A climbing machine for the home stands on four cut steel tube ends, 38 mm in outside diameter, each with at least 82 mm of straight tube behind it. The tubes lie almost level, about 3 degrees down towards the end, so this part rests on the floor on its side. It must keep the steel off the floor, not slip or mark hard flooring, cover the sharp edge and stay on when the machine is dragged. The worst foot carries about 1 kN. Yearly need: 120,000.

Grip on the floor and on the tube both call for rubber, so the cap is one compression moulding in EPDM with no fastener.

The bore is 37.4 mm on a 38 mm tube. That 0.6 mm of stretch, over 34 mm of length, holds it on. The wall is 3.8 mm because the cap lies on its side and the wall, not the end, stands between steel and floor. This makes the outside 45 mm.

The closed end is 4 mm thick and covers the cut edge. Its outer corner is rounded to 4 mm, since the tube dips towards the end and that corner meets the floor first. A 1 mm chamfer finishes the open rim. The shape is round throughout, so the cap goes on at any angle and one mould serves all four feet.

The model, in CadQuery:

```python
"""Foot cap."""

import cadquery as cq

BASE = (38, 1.5)
CAP_D, CAP_LEN, CAP_END = 45, 38, 4

d = CAP_D
length = CAP_LEN
end = CAP_END
bore = BASE[0] - 0.6

result = (
    cq.Workplane("XZ")
    .moveTo(0, 0)
    .lineTo(bore / 2, 0)
    .lineTo(bore / 2, end - length)
    .lineTo(d / 2 - 1, end - length)
    .lineTo(d / 2, end - length + 1)
    .lineTo(d / 2, 0)
    .tangentArcPoint((d / 2 - end, end), relative=False)
    .lineTo(0, end)
    .close()
    .revolve(360, (0, 0, 0), (0, 1, 0))
)
```
